Design the bracket that hangs a jam pan from its swinging carrying wire; there is one on each side, 80,000 a year. Zero is the middle of the rivet line, on the pan's upright outer wall of radius 150.8.

Two 6 mm rivets sit 8° either side of zero. A rim bead stands 4.2 mm out from the wall, between 18 and 23 mm up. The 7 mm wire crosses your part 36.5 mm up when it carries, in a plane 9.75 mm out from the wall. It then loops round and crosses that plane again 24.4 mm further along the bow.

The wire must swing to both sides and stop there, rising 4.6° from level. Left upright, it must sink 8 mm and stay standing. It pulls up with 75 N and inward with up to 48 N. Steam, fruit juice and dishwashers are daily fare.

The lug is stainless 304 sheet, 1.5 mm, blanked, formed and pierced. It is symmetric, so one set of tools serves both sides.

An oval foot, 61 × 35 mm and curved to the wall, spreads the load round two 6.2 mm holes. Between 12 and 22 mm up, the sheet cranks out by 9 mm and passes the bead with about 2 mm to spare. At the 36 mm neck the two pulls give about 120 MPa, against some 210 for annealed 304, without counting the two ribs pressed into the crank.

The slot is 8 mm wide for the 7 mm wire, and 15 mm long to let it sink by 8. The wire's second crossing is then 53 mm up, so a notch 8 mm wide waits there. Rounded shoulders, 21 mm to each side, stop the swing. The arch between them ends in 45° ramps, which guide the wire up to the notch.

The model, in FreeCAD:

```python
"""Lug."""

import math

import FreeCAD as App
import Part
from FreeCAD import Vector

WALL = 0.8
BAND_R = 150
BAND_OUT = BAND_R + WALL
BAIL_D = 7
LUG_T, LUG_BEND = 1.5, 3
FOOT_W, FOOT_H = 61, 35
NECK_W, NECK_Y = 33, 14
CRANK, CRANK_FROM, CRANK_TO = 9, 12, 22  # the step out round the rim, and the heights of its bends
RIB_R, RIB_L, RIB_PITCH, RIB_SLOPE = 1, 18, 7, 32  # two ribs stiffen the crank
SHOULDER_R, SHOULDER_X, SHOULDER_Y = 5, 21, 30.5
ARCH_R, ARCH_Y = 17, 34  # its top runs straight at 45 degrees, a ramp on which the wire can't wedge
NOTCH_R, NOTCH_Y = 4, 53  # its walls rise nearly to the middle of the wire
NECK_FILLET, SHOULDER_FILLET, NOTCH_FILLET = 2, 3, LUG_T / 2
PIVOT_Y = 36.5
SLOT_W, SLOT_L = BAIL_D + 1, 15
SLOT_Y = PIVOT_Y + (BAIL_D - SLOT_L) / 2
LUG_SPREAD, LUG_HOLE = 8, 6.2  # degrees round the band to each rivet, and its hole


def nearest_edge(shape, point):
    """The edge whose middle lies nearest to the point."""
    return min(shape.Edges, key=lambda edge: edge.CenterOfMass.distanceToPoint(point))


def lug_form(out):
    """What lies behind the lug, grown by `out`: the band, the crank with its two ribs, and the flat head."""
    crank = Vector(0, CRANK_TO - CRANK_FROM, CRANK).normalize()
    shift = Vector(0, -out * crank.z / (1 + crank.y), out)
    lower = Vector(0, CRANK_FROM, 0) + shift
    upper = Vector(0, CRANK_TO, CRANK) + shift
    start, top = lower - crank * FOOT_H, NOTCH_Y + FOOT_H / 2
    left = -0.75 * FOOT_W
    band = (
        Part.makeCylinder(BAND_OUT + out, top + FOOT_H)
        .rotated(Vector(0, 0, 0), Vector(1, 0, 0), -90)
        .translated(Vector(0, -FOOT_H, -BAND_OUT))
        .common(Part.makeBox(1.5 * FOOT_W, 3 * top, FOOT_H, Vector(left, -1.5 * top, -FOOT_H / 2)))
    )
    profile = Part.makePolygon([
        Vector(left, start.y, start.z),
        Vector(left, top, start.z),
        Vector(left, top, upper.z),
        Vector(left, upper.y, upper.z),
        Vector(left, start.y, start.z),
    ])
    side = Part.Face(profile).extrude(Vector(1.5 * FOOT_W, 0, 0))
    side = side.makeFillet(LUG_BEND + out, [nearest_edge(side, upper)])
    form = band.fuse(side).removeSplitter()
    form = form.makeFillet(LUG_BEND + LUG_T - out, [nearest_edge(form, lower)])
    length = RIB_L + 2 * out
    rib = Part.makeCylinder(RIB_R + out, length, Vector(0, 0, -length / 2)).rotated(
        Vector(0, 0, 0), Vector(1, 0, 0), RIB_SLOPE - 90
    )
    for way in (-1, 1):
        form = form.fuse(rib.translated(Vector(way * RIB_PITCH / 2, CRANK_FROM, RIB_R / 2)))
    return form


def neck_fillet(tip):
    """The angle on the foot's ellipse where the neck's fillet starts, its centre, and the point on the neck where it ends."""
    a, b = FOOT_W / 2, FOOT_H / 2
    corner = Vector(NECK_W / 2, NECK_Y, 0)
    along = (tip - corner).normalize()
    across = Vector(along.y, -along.x, 0)
    low, high = 0, math.pi / 2
    for _ in range(60):
        t = (low + high) / 2
        normal = Vector(b * math.cos(t), a * math.sin(t), 0).normalize()
        centre = Vector(a * math.cos(t), b * math.sin(t), 0) + normal * NECK_FILLET
        if (centre - corner).dot(across) > NECK_FILLET:
            low = t
        else:
            high = t
    return t, centre, centre - across * NECK_FILLET


def short_arc(centre, start, end):
    """The shorter arc round the centre from start to end."""
    middle = (start + end - centre * 2).normalize()
    return Part.Arc(start, centre + middle * start.distanceToPoint(centre), end)


def lug_outline():
    """Oval foot, neck, a shoulder on each side, and the arch with its notch."""
    diagonal = math.sqrt(0.5)
    shoulder_top = SHOULDER_Y + SHOULDER_R
    tip = Vector(SHOULDER_X + SHOULDER_R * math.cos(math.radians(30)), SHOULDER_Y - SHOULDER_R / 2, 0)
    foot_angle, neck_centre, neck_start = neck_fillet(tip)
    foot_end = Vector(FOOT_W / 2 * math.cos(foot_angle), FOOT_H / 2 * math.sin(foot_angle), 0)
    shoulder_start = Vector(SHOULDER_X, shoulder_top, 0)

    # the fillet between shoulder and arch
    arch = Vector(0, ARCH_Y, 0)
    rise = shoulder_top + SHOULDER_FILLET - ARCH_Y
    shoulder_end = Vector(math.sqrt((ARCH_R + SHOULDER_FILLET) ** 2 - rise**2), shoulder_top, 0)
    arch_centre = shoulder_end + Vector(0, SHOULDER_FILLET, 0)
    arch_start = arch + (arch_centre - arch) * (ARCH_R / (ARCH_R + SHOULDER_FILLET))
    ramp_start = arch + Vector(diagonal, diagonal, 0) * ARCH_R

    # the fillet between ramp and notch
    notch = Vector(0, NOTCH_Y, 0)
    u = ARCH_R - (NOTCH_Y - ARCH_Y) * diagonal - NOTCH_FILLET
    v = math.sqrt((NOTCH_R + NOTCH_FILLET) ** 2 - u**2)
    offset = Vector((u + v) * diagonal, (u - v) * diagonal, 0)
    ramp_end = notch + offset + Vector(diagonal, diagonal, 0) * NOTCH_FILLET
    notch_start = notch + offset * (NOTCH_R / (NOTCH_R + NOTCH_FILLET))

    foot = Part.Ellipse(Vector(0, 0, 0), FOOT_W / 2, FOOT_H / 2)
    curves = [
        Part.ArcOfEllipse(foot, -math.pi / 2, foot_angle),
        short_arc(neck_centre, foot_end, neck_start),
        Part.LineSegment(neck_start, tip),
        Part.Arc(tip, Vector(tip.x, SHOULDER_Y + SHOULDER_R / 2, 0), shoulder_start),
        Part.LineSegment(shoulder_start, shoulder_end),
        short_arc(arch_centre, shoulder_end, arch_start),
        short_arc(arch, arch_start, ramp_start),
        Part.LineSegment(ramp_start, ramp_end),
        short_arc(notch + offset, ramp_end, notch_start),
        short_arc(notch, notch_start, Vector(0, NOTCH_Y - NOTCH_R, 0)),
    ]
    half = [curve.toShape() for curve in curves]
    mirrored = [edge.mirror(Vector(0, 0, 0), Vector(1, 0, 0)) for edge in reversed(half)]
    return Part.Wire(half + mirrored)


def slot_outline():
    """Upright slot with round ends."""
    r = SLOT_W / 2
    low, high = SLOT_Y - SLOT_L / 2 + r, SLOT_Y + SLOT_L / 2 - r
    curves = [
        Part.LineSegment(Vector(r, low, 0), Vector(r, high, 0)),
        Part.Arc(Vector(r, high, 0), Vector(0, high + r, 0), Vector(-r, high, 0)),
        Part.LineSegment(Vector(-r, high, 0), Vector(-r, low, 0)),
        Part.Arc(Vector(-r, low, 0), Vector(0, low - r, 0), Vector(r, low, 0)),
    ]
    return Part.Wire([curve.toShape() for curve in curves])


def prism(outline):
    """The outline extruded both ways, past the whole depth of the lug."""
    depth = CRANK + 2 * LUG_T
    return Part.Face(outline).extrude(Vector(0, 0, 2 * depth)).translated(Vector(0, 0, -depth))


outside, inside = lug_form(LUG_T), lug_form(0)
lug = prism(lug_outline()).cut(prism(slot_outline())).common(outside).cut(inside)
rivet = Part.makeCylinder(LUG_HOLE / 2, 2 * LUG_T, Vector(0, 0, BAND_R))
for way in (-1, 1):
    lug = lug.cut(
        rivet.rotated(Vector(0, 0, 0), Vector(0, 1, 0), way * LUG_SPREAD).translated(Vector(0, 0, -BAND_OUT))
    )

result = lug.removeSplitter()
Part.show(result)
```
